A gas burner draws its primary air through two windows in a cast cylinder of 36 mm diameter, and this part trims them. The windows face each other, each 16 mm high round the cylinder and 10 mm long, with half-round ends at top and bottom. Midway between them, in the same plane, is a tapped M3 hole. The cylinder is clear for almost 8 mm to one side of that plane, where a disc stands, and for 13 mm to the other, its free end. The air must be adjustable from fully open to nearly shut, never quite closed. It is set once at the works, through the top, and must then stay put through heat, rain and carrying. We build 4,000 burners a year with one each.

Nothing loads this part, so it can be a strip of 0.6 mm stainless 304, laser cut flat and rolled. The seam stays open by 20 degrees, which saves a weld and lets the strip spring open over a casting that is slightly too large. Inside it is 36.6 mm across, enough to slide over a rough casting, and it is 15 mm long to fit beside the disc.

Two openings of 54 degrees uncover the windows, which span 53. The M3 screw runs in a slot 3.4 mm wide round the sleeve. Its ends allow 40 degrees of turn: at one end the windows are fully open, at the other about a fifth of their area is left, so the fitter can't shut the air off. With the air fully open the seam lies opposite the screw, and it stays 13 degrees clear of the windows over the whole travel. Tightening the same screw locks the setting, with no extra part.

The part in CadQuery (millimetres):

```python
"""Air sleeve."""

import cadquery as cq

M3, M4 = 3, 4
CLEAR = {M3: 3.4, M4: 4.5}
CHAMBER_R = 18
WINDOW_L = 10
SLEEVE_T, SLEEVE_L, SLEEVE_PLAY, SLEEVE_GAP = 0.6, 15, 0.3, 20
SLEEVE_TURN, SLEEVE_WINDOW = 40, 54  # from open to nearly shut, where the slot's end meets the screw
SLEEVE_CUTS = ((90, SLEEVE_WINDOW, WINDOW_L), (270, SLEEVE_WINDOW, WINDOW_L), (180 - SLEEVE_TURN / 2, SLEEVE_TURN + 10, CLEAR[M3]))  # middle, span and length: air windows, screw slot

inside = CHAMBER_R + SLEEVE_PLAY


def sector(middle, span, length, thickness):
    return (
        cq.Workplane("XZ")
        .moveTo(inside + SLEEVE_T / 2, 0)
        .rect(thickness, length)
        .revolve(span, (0, 0), (0, 1))
        .rotate((0, 0, 0), (0, 0, 1), middle - span / 2)
    )


sleeve = sector(180, 360 - SLEEVE_GAP, SLEEVE_L, SLEEVE_T)
for middle, span, length in SLEEVE_CUTS:
    sleeve = sleeve.cut(sector(middle, span, length, SLEEVE_T * 2))

result = sleeve
```
